The dust bin of a floor robot lifts out upward. It needs a catch that one finger can release, and that snaps in when the bin is dropped back.

The catch sits in a recess at the front of the bin's clear polycarbonate top. Measure up from the recess's floor and back from the bin's front face. The recess is 24 mm wide, 17 mm deep from front to back and open to the front. The robot's fixed cover has its underside at 9.5 mm and its edge 0.6 mm ahead of the bin; beyond that edge, 4 mm are free underneath. A lid closes over everything at 12.5 mm.

A foam seal pushes the bin up with about 5 N. Count on daily use, with dust about, and 200,000 a year.

One springy piece does the whole job. Polycarbonate bears repeated bending and welds to the bin's top, which is the same material.

A foot 1.2 mm thick is welded to the recess's floor. From its front edge rises a blade 10 mm wide and 1.15 mm thick. Its barb reaches 0.6 mm under the cover, with a flat upper face that holds and a sloped lower face that pushes the blade back as the bin drops in.

To release it, the blade bends 0.6 mm over a free length of 8.25 mm. The strain is 3 × 1.15 × 0.6 / (2 × 8.25²) = 1.5%, which polycarbonate stands again and again, and the force is about 9 N.

A finger plate on top, 20 mm wide, spreads that force and stays below the lid. But for 0.6° of draft from the middle toward both sides, the profile is constant across each width, so the mould simply opens sideways.

The part in build123d (millimetres):

```python
"""Bin latch. A springy finger plate; its barb catches under the robot's cover. The recess's floor is at z = 64.5 and the bin's front face at y = -2.4; y grows toward the back."""

import math
from build123d import *

DRAFT = 0.6
SIDES = (1, -1)
RECESS = 76.5
BIN_BOW = (27, 15, -2.4)  # the last is the y of the bin's front face at the latch


def outline(*corners):
    """A face through the corners (x, y), or (x, y, radius)."""
    if sum(a[0] * b[1] - a[1] * b[0] for a, b in zip(corners, corners[1:] + corners[:1])) < 0:
        corners = corners[::-1]
    face = Face(Wire.make_polygon([c[:2] for c in corners]))
    for x, y, *r in corners:
        if r and r[0]:
            face = face.fillet_2d(r[0], [min(face.vertices(), key=lambda v: math.hypot(v.X - x, v.Y - y))])
    return face


def blocks(sketch, z0, z1, draft=None, on=Plane.XY):
    """The sketch, true at z0, drawn to z1 and narrowing by the draft. Walls up to 3 high need none."""
    draft = (DRAFT if abs(z1 - z0) > 3.01 else 0) if draft is None else draft
    solids = []
    for face in [f for s in (sketch if isinstance(sketch, list) else [sketch]) for f in s.faces()]:
        solid = Solid.extrude(face.translate((0, 0, z0)), (0, 0, z1 - z0))
        if draft:
            walls = [f for f in solid.faces() if abs(f.normal_at().Z) < 0.5]
            solid = solid.draft(walls, Plane((0, 0, z0), z_dir=(0, 0, z1 - z0)), draft)
        solids.append(solid.moved(on.location))
    return solids


def pad(sketch, z0, z1, draft=None, on=Plane.XY):
    add(blocks(sketch, z0, z1, draft, on))


ALONG_X = Plane.YZ  # sketched in y and z
LATCH_FLOOR, LATCH_HALF, LATCH_CATCH = 64.5, 10, RECESS - 2.55

y, z, catch = BIN_BOW[2], LATCH_FLOOR, LATCH_CATCH
with BuildPart() as latch:
    blade = outline((y + 0.4, z, 1.5), (y + 12, z), (y + 12, z + 1.2), (y + 1.55, z + 1.2, 0.4), (y + 1.55, catch + 1), (y + 0.4, catch + 1),
                    (y + 0.4, catch), (y - 1.2, catch), (y - 1.2, catch - 0.5), (y + 0.4, catch - 3))
    grip = outline((y + 0.3, catch + 0.2), (y + 4, catch + 0.8), (y + 4, catch + 2.2), (y + 0.3, catch + 1.7))
    for s in SIDES:
        pad(blade, 0, s * 5, on=ALONG_X)
        pad(grip, 0, s * LATCH_HALF, on=ALONG_X)

result = latch.part
```
